This piece links a toy robot's body to its left forearm; z runs outward on the shoulder's axis from the body's 31.6 mm socket face, and the arm hangs toward −y. Inward, it turns in a 9.3 mm bore and drives a click wheel from z −7.4 to −10.8 through a socket 9.1 mm across with 6.7 mm flats, turned 6° anticlockwise seen from outside; a 2.6 mm screw runs through wheel and piece into a hollow cap, 35.4 mm outside and 31.4 mm inside, whose rim is at z 2.9 and whose inside is flat at y −11.9. On that side the cap's rim is notched, 18.3 mm wide and up to z 6.3, to let the elbow's lug out; in its middle a 5.2 mm boss for the screw reaches down to z 2.9. At y −23 a 4 mm rivet is pressed in, its 7 mm washer seated at z 1.5, and the forearm swings 0 to 90° forward from z 6.4 outward, with a straight step 9 mm from the rivet to stop it. A child may pull 90 N sideways, 27 mm beyond the rivet; 100,000 yearly.

Shoulder, cap seat and elbow meet here, so one ABS moulding carries all three. A 35.4 mm disc, 2.6 mm thick, closes the cap. A low spigot with one flat keys the cap against turning.

The elbow's lug takes the pull. It is solid, 18 mm wide and 5.9 mm thick: 90 N × 39 mm/104 mm³ gives 34 MPa at its root, and the section at the rivet's hole sees about 36, against about 42 at yield. Four ribs, 1.8 mm wide and 7.5 mm high, carry that load past the hole in the middle.

The lug's end and front side are flat, 9 mm from the rivet, and stop the forearm's step at 0 and 90°. The corner between them is rounded to 8.5 mm so that the step can swing past.

The journal is about 9 mm, with 6.6 mm flats at its end and a 3 mm screw hole. The rivet's hole is 3.92 mm for a press fit, and a 1.2 mm deep well hides washer and tail from the socket. The mould gates into the thick lug, so that it packs out well.

CAD program (CadQuery, mm):

```python
"""Left shoulder plate. The drum's inner cover, with the shoulder's journal and the elbow's lug."""

import math
import cadquery as cq

WALL = 2
DRAFT = 0.6
PRESS = 0.08  # interference of a press fit
LEAD_IN = 0.4
UPPER_ARM = 23
SHOULDER_REST = 6  # the click nearest to hanging
DRUM_D, DRUM_FACE_D, DRUM_HEIGHT, DRUM_DIMPLE, PLATE_AT = 35.4, 23, 14, (18, 0.7), (0.3, 2.9)
PLATE_RIBS, PLATE_RIB = (3.9, 8.1), (1.8, 7.5)  # from the elbow's lug past the journal
JOURNAL_D, JOURNAL_FLATS, JOURNAL_END, WHEEL_AT = 9, 6.6, -10.8, (-12.2, -7.4)
ARM_CLEAR = 3
ELBOW_D = 17
LUG_WIDTH = 18
LUG_TOP = 6.2
DRUM_FLAT = UPPER_ARM - ELBOW_D / 2 - 0.6  # the drum is flattened where the forearm swings
RIVET_D = 4
RIVET_WELL = (7.2, 1.2)


def slope(degrees):
    return math.tan(math.radians(degrees))


def level(z, y=0):
    """A workplane that looks up, at a height."""
    return cq.Workplane("XY", origin=(0, y, z))


def drum(inset=0):
    r, face, low, top = DRUM_D / 2 - inset, DRUM_FACE_D / 2 - inset / 2, PLATE_AT[1], DRUM_HEIGHT - inset
    dimple, deep = DRUM_DIMPLE
    rounded = [(r - 0.4, 6.4, 12), (face + 2.2, top - 0.8, 3), (dimple / 2, top, 2), (dimple / 2 - 1.8, top - deep, 2)]
    profile = cq.Sketch().polygon([(0, low), (r, low), *(p[:2] for p in rounded), (0, top - deep), (0, low)])
    for a, b, radius in rounded:
        profile = profile.reset().vertices(cq.selectors.NearestToPointSelector((a, b, 0))).fillet(radius)
    form = cq.Workplane("XZ").placeSketch(profile.reset()).revolve(360, (0, 0, 0), (0, 1, 0))
    flat = cq.Plane((0, inset - DRUM_FLAT, low), (1, 0, 0), (0, 1, -slope(1)))
    return form.intersect(cq.Workplane(flat).rect(3 * DRUM_D, 3 * DRUM_D).extrude(2 * DRUM_D))


def lug_outline():
    """The elbow's lug, about the elbow. The forearm's wrist swings round its rounded quarter, and stops flat on its end and on its front side."""
    half, r, root = LUG_WIDTH / 2, ELBOW_D / 2, UPPER_ARM - DRUM_FLAT + WALL + 1
    corner = 1.8  # the square corner stands out a little behind a bent elbow
    return (
        level(PLATE_AT[1], -UPPER_ARM)
        .moveTo(-r, 0)
        .threePointArc((-r * math.sqrt(0.5), -r * math.sqrt(0.5)), (0, -r))
        .lineTo(2, -half)
        .lineTo(half - corner, -half)
        .tangentArcPoint((half, corner - half), relative=False)
        .lineTo(half, root)
        .lineTo(-half, root)
        .lineTo(-half, 2)
        .close()
    )


low, high = PLATE_AT
inner, journal = DRUM_D / 2 - WALL - 0.25, JOURNAL_D - 0.05

ribs = (
    level(high)
    .pushPoints([(s * x, 0) for s in (-1, 1) for x in PLATE_RIBS])
    .rect(PLATE_RIB[0], DRUM_D)
    .extrude(PLATE_RIB[1], taper=DRAFT)
    .intersect(drum(WALL + 0.35))
)

plate = level(low).circle(DRUM_D / 2).extrude(high - low).faces("<Z").edges().fillet(0.7)
for end in (low, LUG_TOP):
    plate = plate.union(lug_outline().extrude(end - high, taper=DRAFT))

spigot = level(high)  # a spigot that keys the cap
for less in (0, 1.3):
    r, y = inner - less, WALL + 0.15 - DRUM_FLAT + less
    x = math.sqrt(r**2 - y**2)
    spigot = spigot.moveTo(x, y).threePointArc((0, r), (-x, y)).close()
plate = plate.union(spigot.extrude(1.8)).union(ribs)

plate = plate.union(level(WHEEL_AT[1]).circle(journal / 2).extrude(low - WHEEL_AT[1], taper=-DRAFT))
flatted = (
    level(JOURNAL_END)
    .circle(journal / 2)
    .extrude(WHEEL_AT[1] - JOURNAL_END)
    .intersect(level(JOURNAL_END).rect(2 * journal, JOURNAL_FLATS).extrude(WHEEL_AT[1] - JOURNAL_END))
    .rotate((0, 0, 0), (0, 0, 1), SHOULDER_REST)
)
plate = plate.union(flatted).faces("<Z").edges().chamfer(LEAD_IN)
plate = plate.cut(level(JOURNAL_END).circle(ARM_CLEAR / 2).extrude(high - JOURNAL_END, taper=-DRAFT))

plate = (
    plate.cut(level(0, -UPPER_ARM).circle((RIVET_D - PRESS) / 2).extrude(LUG_TOP))
    .edges(cq.selectors.NearestToPointSelector((0, -UPPER_ARM, LUG_TOP)))
    .chamfer(LEAD_IN)
    .cut(level(low, -UPPER_ARM).circle(RIVET_WELL[0] / 2).extrude(RIVET_WELL[1]))
)

result = plate
```
